Each sprung drive wheel of an indoor delivery robot slides up and down on two upright rods, which also tie the robot's two lower plates together at 137 mm between their faces; both plates have a 6.6 mm hole on the rod's axis, and an 8 mm thick block on the lower plate holds the rod's foot in a 12 mm hole. Measured up from the lower plate, a ball bush of 12 mm bore and 57 mm length rests at 27 to 84 mm and travels 16 mm down and 10 mm up, and a coil spring above it pushes with up to 35 N against a loose seat whose upper face must be held at 133 mm before the upper plate goes on. The same seat stops the bush at the top of its travel; for a blow there, allow the loaded robot's whole weight, 640 N, on one rod. The overhung wheel tilts the bush with up to 11 N m per rod, and 8,000 rods are needed a year.

The ball bush settles both diameter and material: its balls run straight on the rod, so it has to be hardened shaft steel, 12 mm, ground to h6. If the whole 11 N m came on one section, the stress would be 11,000 / 170 = 65 MPa, which is low for this steel.

The length is the plates' distance, 137 mm. An M6 thread 14 mm deep in each end takes a screw through each plate, so the rod works as a spacer and needs no nut or shoulder. The thread leaves 3 mm of wall, 2.75 mm at the groove.

For the spring seat I turn a groove of 11.5 mm diameter and 1.1 mm width, with its upper edge 134 mm from the foot. A standard 1 mm circlip in it has its lower face at 133 mm. It holds the spring by itself, so the upper plate goes on without load. It also takes the blow when the bush meets its upper stop: 640 N on the groove's shoulder of π/4 × (12² − 11.5²) = 9.2 mm² is 70 MPa, which is low for this steel too. The groove lies 3 mm from the end, where the rod hardly bends. Both ends have 0.5 mm chamfers, which lead the bush on.

The model, in FreeCAD:

```python
"""Guide rod."""

import math
import FreeCAD as App
import Part
from FreeCAD import Vector

PITCH = {2: 0.4, 3: 0.5, 4: 0.7, 5: 0.8, 6: 1}
PLATE_TOP = 40
COVER_Z = 177
THREAD_DEEP = 14  # in each end of the rod
CHAMFER = 0.5
DROOP = 16
ROD_D = 12
ROD_SEAT_T = 8
BUSH = (12, 21, 57)
STOP_WASHER = (19.5, 11.6, 3)  # stretched over the rod
BUSH_Z = PLATE_TOP + ROD_SEAT_T + STOP_WASHER[2] + DROOP
SPRING = {"wire": 1.6, "outer": 24, "active_coils": 8, "free_length": 80, "fitted_length": 43}  # 27 N as fitted, 16 N at full droop; a circlip keeps it on its rod
SPRING_SEAT_T = 3
ROD_CLIP_Z = BUSH_Z + BUSH[2] + 2 * SPRING_SEAT_T + SPRING["fitted_length"]
CIRCLIP_GROOVE, CIRCLIP_T = (11.5, 1.1), 1  # DIN 471, 12 x 1


def tan(degrees):
    return math.tan(math.radians(degrees))


def tapped(d, deep=THREAD_DEEP):
    """What drill and tap take out of a blind hole that goes down from z = 0."""
    core, drilled = (d - PITCH[d]) / 2, deep + 3 * PITCH[d]
    tip = core * tan(31)
    thread = Part.makeCylinder(d / 2, deep, Vector(0, 0, -deep))
    drill = Part.makeCylinder(core, drilled - deep, Vector(0, 0, -drilled))
    point = Part.makeCone(0, core, tip, Vector(0, 0, -drilled - tip))
    return thread.multiFuse([drill, point]).removeSplitter()


def spacer_bar(d, length):
    """A round bar with an M6 thread in each end."""
    bar = Part.makeCylinder(d / 2, length)
    bar = bar.makeChamfer(CHAMFER, [e for e in bar.Edges if isinstance(e.Curve, Part.Circle)])
    hole = tapped(6)
    bar = bar.cut(hole.translated(Vector(0, 0, length)))
    return bar.cut(hole.rotated(Vector(0, 0, 0), Vector(1, 0, 0), 180))


rod = spacer_bar(ROD_D, COVER_Z - PLATE_TOP)

# groove for the circlip over the spring
groove_base = Vector(0, 0, ROD_CLIP_Z + CIRCLIP_T - PLATE_TOP - CIRCLIP_GROOVE[1])
groove = Part.makeCylinder(ROD_D, CIRCLIP_GROOVE[1], groove_base)
groove = groove.cut(Part.makeCylinder(CIRCLIP_GROOVE[0] / 2, CIRCLIP_GROOVE[1], groove_base))
rod = rod.cut(groove)

result = rod
Part.show(result)
```
